Current reaches a furnace's heater ribbon through the wall, by a conductor that this brief describes. Distances are along it, from the casing's outer face.
- Inner end: a ribbon 1.3 mm thick and 10 mm wide crosses it, between 355 and 365 mm inside. The ribbon's face lies 3 mm off the conductor's axis. It works at about 750 °C in air.
- On the way: a ceramic tube of 15 mm bore, with packing round the conductor.
- Outer end: a ceramic terminal block with a 14 mm hole, its face 32.7 mm outside. On it come M12 nuts, washers and a cable lug, 29.1 mm in all.
- A separate square plate with a 12.3 mm bore, fixed on the conductor inside the block, takes torque and pull.
- The cover over the terminals is 160 mm outside.
- 57 A, continuously. The conductor should add little heat.
- 300 a year.

The conductor must stand 750 °C in air at one end and hold a cable at the other.  Stainless steel 310 resists that heat and can be welded to the ribbon.

Bright rod of 12 mm fits the square plate as bought and takes an M12 thread directly. The plain rod carries 57 / 113 = 0.5 A/mm², the ribbon 57 / 13 = 4.4, so the rod adds little heat.

It is 432 mm long and ends 67 mm outside the casing, 5 mm beyond the last nut. The thread is 36 mm long and starts just behind the block's face, so the first nut can be drawn right down.

At the hot end a flat is milled, 3 mm from the axis and 16 mm long. The 10 mm ribbon lies fully on it, with 6 mm beside it for the weld. On a round rod it would touch along one line only.

CAD program (build123d, mm):

```python
"""Lead out. The ribbon's end is welded on the flat. z = 0 is the inner end, 365 mm inside the casing's outer face, and z points outward."""

import math
from build123d import *

G14 = 13.157
G38 = 16.662
G12 = 20.955
PITCH = {6: 1, 10: 1.5, 12: 1.75, 16: 2, 20: 2.5, G14: 1.337, G38: 1.337, G12: 1.814}
LEAD_D = 12
LEAD_L = 432
LEAD_FLAT, LEAD_FLAT_L = 3, 16  # the ribbon's seat: from the rod's axis, length
CORNER = (Align.MIN, Align.CENTER, Align.MIN)


def turned(*profile):
    """A piece turned about z from (radius, z) points."""
    with BuildPart() as part:
        with BuildSketch(Plane.XZ):
            Polygon(*profile, align=None)
        revolve(axis=Axis.Z)
    return part.part


def male_end(d, tip, length, relief=0, pitch=None):
    """Outline of a male thread from its chamfered tip, with a relief before the shoulder; a negative length runs down."""
    depth, along, end = round(0.7 * (pitch or PITCH[d]), 1), math.copysign(1, length), tip + length
    neck = [(d / 2 - depth, end - along * relief), (d / 2 - depth, end)] if relief else []
    return [(d / 2 - depth, tip), (d / 2, tip + along * depth), (d / 2, end - along * relief), *neck]


with BuildPart() as part:
    add(turned((0, LEAD_L), *male_end(LEAD_D, LEAD_L, -LEAD_L), (0, 0)))
    with Locations((LEAD_FLAT, 0, 0)):
        Box(LEAD_D, LEAD_D, LEAD_FLAT_L, align=CORNER, mode=Mode.SUBTRACT)

result = part.part
```
